Design the soft lining for a plastic clip that holds a folded drone arm during transport. It must keep the carbon tube from chafing, and hold it in until someone pulls it out by hand. Measured from the saddle's centre, the clip's pocket is a half circle of 28.5 mm radius. Two walls carry on straight for 11 mm toward the open side, then flare by 1.65 mm each up to 22 mm. The pocket is 28 mm long and smooth, and the lining is glued into it. The tube is 49.9 mm in diameter and leans up to 6 degrees toward the open side. The lining sees pesticide, sun and road vibration. Yearly need: 4,000.

It has two jobs, cushioning and retention, and rubber can do both in one piece. EPDM stands sun, water and most farm chemicals, and the constant section presses easily in a simple two-part mould.

The lining is 3 mm thick and follows the pocket to the ends of its prongs. That leaves a 25.5 mm inner radius round a tube of 25 mm. As the tube leans toward the open side, it touches the bottom at one end and is not forced. Nothing in the lining's shape locks it into the pocket, so the glue must hold it there; without it, the tube would drag the lining out by its nibs.

Halfway along the prongs, 11.3 mm past the centre, a round nib stands on each side. The nibs are 46.6 mm apart, so the 49.9 mm tube has to squeeze them by about 1.7 mm each on its way in and out. Once the tube is home they lie beyond its widest point and keep it there. How hard that pull is, and whether it holds on a rough track, has to be tried with the real rubber.

The part in OpenSCAD (millimetres):

```openscad
// Clip liner.

$fn = 180;

SIDES = [1, -1];  // left, right
LINER_R = 25.5;
LINER_T = 3;
PRONG = 22;
PRONG_W = 28;
PRONG_FLARE = 0.15;
NIB_R = 2.3;
NIB_AT = [11.3, 25.6];  // each nib stands 1.7 in the tube's way

// Half circle round the -x side, from +y to -y.
function half_arc(r) =
    [for (i = [0 : $fn / 2]) let (a = 90 + i * 360 / $fn) r * [cos(a), sin(a)]];

function reversed(points) = [for (i = [len(points) - 1 : -1 : 0]) points[i]];

// The C of a clip between two radii, about the saddle's middle; its tips flare.
module prong(inner, outer, reach = PRONG) {
    flare = (reach - PRONG / 2) * PRONG_FLARE;
    polygon(concat(
        half_arc(outer),
        [[PRONG / 2, -outer], [reach, -outer - flare], [reach, -inner - flare], [PRONG / 2, -inner]],
        reversed(half_arc(inner)),
        [[PRONG / 2, inner], [reach, inner + flare], [reach, outer + flare], [PRONG / 2, outer]]
    ));
}

module liner_section() {
    prong(LINER_R, LINER_R + LINER_T);
    for (s = SIDES)  // nibs that keep the tube in
        translate([NIB_AT[0], s * NIB_AT[1]])
            circle(NIB_R);
}

module liner() {
    linear_extrude(PRONG_W, center = true)
        liner_section();
}

liner();
```
